Closing the back of the parcel body is the job here: a panel that people see and touch. Heights are above ground; depth runs forward from the panel's outer face.

Two cross tubes, 20 mm square and 340 mm long between the corner posts, have their middles 32 mm deep. The lower one's underside is at 416 mm, and the upper one's top at 994.5 mm. The posts beside the upper tube end at 996 mm, and the roof's seal must find one level there. Both tubes are drilled for 4 mm rivets, in the middle and 120 mm to each side, and the seal has 8.5 mm holes for the heads of the upper ones.

Door hinges stand at both sides. Their axes are 18 mm deep, with barrels of 3 mm radius. A separate lower panel begins at 412 mm. The roof's lip covers the top 9 mm and allows 384 mm of width.

No fixing may show or be reachable from outside. The panel carries only its own weight and a leaning hand, in rain. We need 40 a year.

A shallow tray hides its fixings and stiffens itself. It is laser cut from 1.5 mm 5052 aluminium, folded on four sides and powder coated, 383 mm wide and 581.5 mm high.

The top flange lies on the upper tube. Its 1.5 mm brings the surface from 994.5 to 996 mm, level with the posts, so the seal lies flat. The bottom flange goes under the lower tube and ends at 414.5 mm, which leaves a 2.5 mm seam to the next panel along its length. Both are 41 mm deep and 336 mm long, to pass between the posts. Each has three 4.2 mm rivet holes, 32 mm in. The roof covers the upper rivets and the lower panel hides the others.

The side flanges are 11 mm deep and stop 4 mm short of the hinge barrels. Beyond the ends of the bottom flange the face stops at 418 mm, so the seam opens to 6 mm over the last 23.5 mm at each side. Hands meet the cut edges there and on the side flanges, so those are broken before coating.

The model, in FreeCAD:

```python
"""Rear panel. Origin on its outer face. Its top and bottom flanges are riveted out of sight."""

import math

import FreeCAD as App
import Part
from FreeCAD import Vector

X, Y, Z = Vector(1, 0, 0), Vector(0, 1, 0), Vector(0, 0, 1)
SIDES = (-1, 1)  # left, right
SKIN = 1.5
BEND_R = 2
RIVET_HOLE = 4.2
CAGE = 20
CAGE_X, CAGE_TOP = 190, 996  # its outer faces
CAGE_IN = CAGE_X - CAGE
REAR_Y = -116
SILL_Z = 436
REAR_HEAD_Z = CAGE_TOP - SKIN
CROSS_RIVETS_X = (-120, 0, 120)
SIDE_X = CAGE_X + SKIN
REAR_FACE = -148
HINGE_OFF = 4
REAR_HINGE_Y = REAR_Y - CAGE / 2 - HINGE_OFF
REAR_LIP = REAR_HINGE_Y - REAR_FACE - 7  # the rear panel's side flanges end short of the hinges


def flange(start, end, out, up, height, t, r=BEND_R):
    """A bent flange. The edge start to end lies on the face that it folds toward; height is measured outside."""
    start, end = Vector(*start), Vector(*end)

    def at(x, y):
        return start + out * x + up * y

    c = math.sqrt(0.5)
    outer, top = r + t, height - t
    edges = [
        Part.LineSegment(at(-t, -t), at(0, -t)).toShape(),
        Part.Arc(at(0, -t), at(outer * c, r - outer * c), at(outer, r)).toShape(),
        Part.LineSegment(at(outer, r), at(outer, top)).toShape(),
        Part.LineSegment(at(outer, top), at(r, top)).toShape(),
        Part.LineSegment(at(r, top), at(r, r)).toShape(),
        Part.Arc(at(r, r), at(r * c, r - r * c), at(0, 0)).toShape(),
        Part.LineSegment(at(0, 0), at(-t, 0)).toShape(),
        Part.LineSegment(at(-t, 0), at(-t, -t)).toShape(),
    ]
    return Part.Face(Part.Wire(edges)).extrude(end - start)


inset = SKIN + BEND_R
half, low, high, lip = SIDE_X - inset, SILL_Z - CAGE - SKIN + inset, REAR_HEAD_Z + SKIN - inset, CAGE_IN - 2

panel = Part.makeBox(2 * half, SKIN, high - low, Vector(-half, 0, low))
flanges = []
for s, z in zip(SIDES, (low, high)):
    flanges.append(flange((s * half, SKIN, low), (s * half, SKIN, high), X * s, Y, REAR_LIP, SKIN))
    flanges.append(flange((-lip, SKIN, z), (lip, SKIN, z), Z * s, Y, REAR_Y - REAR_FACE + 9, SKIN))
panel = panel.multiFuse(flanges).removeSplitter()

# the rivet holes run through both the bottom and the top flange
bottom = low - inset - 1
length = high + inset + 1 - bottom
for x in CROSS_RIVETS_X:
    panel = panel.cut(Part.makeCylinder(RIVET_HOLE / 2, length, Vector(x, REAR_Y - REAR_FACE, bottom)))

result = panel
Part.show(result)
```
